- This plate carries a 1,440 mm high charging pedestal and ties it to its foundation.
- Datum: its centre, x to the front, y to the side.
- Foundation: M12 studs at (±60, ±115). Cables rise at (-32.5, 0), 25 mm across, and (3.5, 35), 6 mm.
- Above: four posts, each held by M6 screws at (±102.5, ±133.5) and (±81.2, ±115.2); a door pivot, M6 at (104, 99).
- Panel feet, M5 from above: (±45, ±138), (-97, ±45), (79.8, ±45). Earth screw, M5: (-20, 100).
- Plinth, M4 from below: (±35, ±165). Its skirt leaves 369 x 269 mm.
- Drain hoses, 8 mm: (-69.5, ±84).
- The underside lies on a rubber mat, so nothing may stand out there.
- Load: 1 kN at the pedestal's top, from any side.
- Wet, outdoors. 1,500 a year.

The shove sets the thickness. From the front, 1 kN at 1.43 m above the plate pulls two posts up with 1,430 / 0.184 / 2, or about 3.9 kN each, and the nearest stud is 33 mm from the middle of each post's two screws. I estimate 200 MPa in 8 mm plate, against a yield of 235 in S235. Toward a corner, one post takes about 4.8 kN, which by the same estimate gives nearly 250 MPa, over the yield. S235 would thus miss that shove by about 5%, so the plate is of S355, whose yield of 355 is 1.4 times that stress. That shove must still be tested. Stress falls with the square of thickness, so 6 mm would reach about 440 MPa toward a corner, over the yield of S355 too.

The plate is a flat laser blank, hot-dip galvanised against the damp. Post, pivot and plinth screws come from below in countersinks, so the underside stays flush. Panel feet and earth screw use threads in the plate itself, and 8 mm gives M5 ample depth. They are tapped after galvanising, as the zinc would clog so small a thread.

The cable way is 100 x 130 mm with 20 mm corners. It clears both cables and leaves steel all round the studs. Stud holes are 14 mm, to allow for studs set slightly out of place.

The part in build123d (millimetres):

```python
"""Base plate."""

from math import sqrt
from build123d import *

WIDTH = 375
DEPTH = 275
SIDE_R, CORNER_R, LEAST_CORNER_R = 600, 40, 10
CLEAR = {3: 3.4, 3.5: 3.9, 4: 4.5, 5: 5.5, 6: 6.6, 12: 14}  # clearance holes by thread
BASE_T = 8  # of S355 steel, as S235 would yield
BASE_INSET = 5
ANCHOR_PITCH = (120, 230)  # four M12 studs
CABLE_WAY, CABLE_WAY_X = (100, 130), -8
PLINTH_SCREW_PITCH = (70, 330)
POST_X = 76
PORTS = [(102.5, 133.5), (81.2, 115.2)]  # screw ports, tapped M6 at both ends
FASCIA_Y = 152
REAR_X, FRAME_X = 111, 93.8  # outer faces of rear panel and door frame
FOOT_SCREW_IN = 14
FOOT_SCREW_PITCH = 90
BASE_EARTH = (-20, 100)
DOOR_X = 112
PIVOT_X = 99
PIVOT_IN = 8
GEAR_T = 1.5
HOSE_X = 84
HOSE_D = 8
TIED_Z = 5
SUNK_HEAD = {4: (8.96, 2.48, 2.5), 6: (13.44, 3.72, 4)}
FLIP = Rot(180, 0, 0)


def corners(pitch, at=(0, 0)):
    return [(at[0] + i * pitch[0] / 2, at[1] + k * pitch[1] / 2) for k in (-1, 1) for i in (-1, 1)]


def pair(pitch, y=0):
    return [(-pitch / 2, y), (pitch / 2, y)]


FASCIA_AT = [Rot(0, 0, turn) * Location((0, -FASCIA_Y, 0), (90, 0, 0)) for turn in (0, 180)]
REAR_AT = Rot(0, 0, 180) * Location(Plane.YZ.offset(REAR_X))
FRAME_AT = Location(Plane.YZ.offset(FRAME_X))
PIVOT = (DOOR_X - PIVOT_IN, PIVOT_X)
POST_SCREWS = [(i * x, k * y) for i in (1, -1) for k in (1, -1) for x, y in PORTS]
FOOT_SCREWS = [tuple((face * Pos(x, 0, -FOOT_SCREW_IN)).position)[:2] for face in (*FASCIA_AT, REAR_AT, FRAME_AT) for x, _ in pair(FOOT_SCREW_PITCH)]
OUTFALLS = [(GEAR_T - POST_X + TIED_Z, k * HOSE_X) for k in (-1, 1)]


def plan(inset, z=0):
    """The pedestal's outline, set in by inset, at height z."""
    end, side, corner = WIDTH / 2 - inset, SIDE_R - inset, max(CORNER_R - inset, LEAST_CORNER_R)
    far = Vector(DEPTH / 2 - SIDE_R, 0)  # centre of the side arc
    x = ((side - corner) ** 2 - (end - corner) ** 2 - far.X ** 2) / (-2 * far.X)
    centre = Vector(x, sqrt((end - corner) ** 2 - x ** 2))
    a, b = far + (centre - far).normalized() * side, centre.normalized() * end
    points = [(a.X, -a.Y), (a.X, a.Y), (b.X, b.Y), (-b.X, b.Y), (-a.X, a.Y), (-a.X, -a.Y), (-b.X, -b.Y), (b.X, -b.Y)]
    with BuildSketch(Plane.XY.offset(z)) as outline:
        with BuildLine():
            for p, q, r in zip(points, points[1:] + points[:1], (side, corner, end, corner) * 2):
                RadiusArc(p, q, -r)
        make_face()
    return outline.sketch


def discs(points, d):
    """Round holes, to be taken from a sketch."""
    with BuildSketch() as holes:
        with Locations(*points):
            Circle(d / 2)
    return holes.sketch


with BuildPart() as plate:
    with BuildSketch():
        add(plan(BASE_INSET))
        with Locations((CABLE_WAY_X, 0)):
            RectangleRounded(*CABLE_WAY, 20, mode=Mode.SUBTRACT)
        add(discs(corners(ANCHOR_PITCH), CLEAR[12]), mode=Mode.SUBTRACT)
        add(discs(OUTFALLS, HOSE_D), mode=Mode.SUBTRACT)  # the hoses fill them
        add(discs(FOOT_SCREWS + [BASE_EARTH], 5), mode=Mode.SUBTRACT)  # tapped M5
    extrude(amount=BASE_T)
    for d, points in ((6, POST_SCREWS + [PIVOT]), (4, corners(PLINTH_SCREW_PITCH))):
        with Locations(*[Pos(*p) * FLIP for p in points]):
            CounterSinkHole(CLEAR[d] / 2, SUNK_HEAD[d][0] / 2, counter_sink_angle=90)

result = plate.part
```
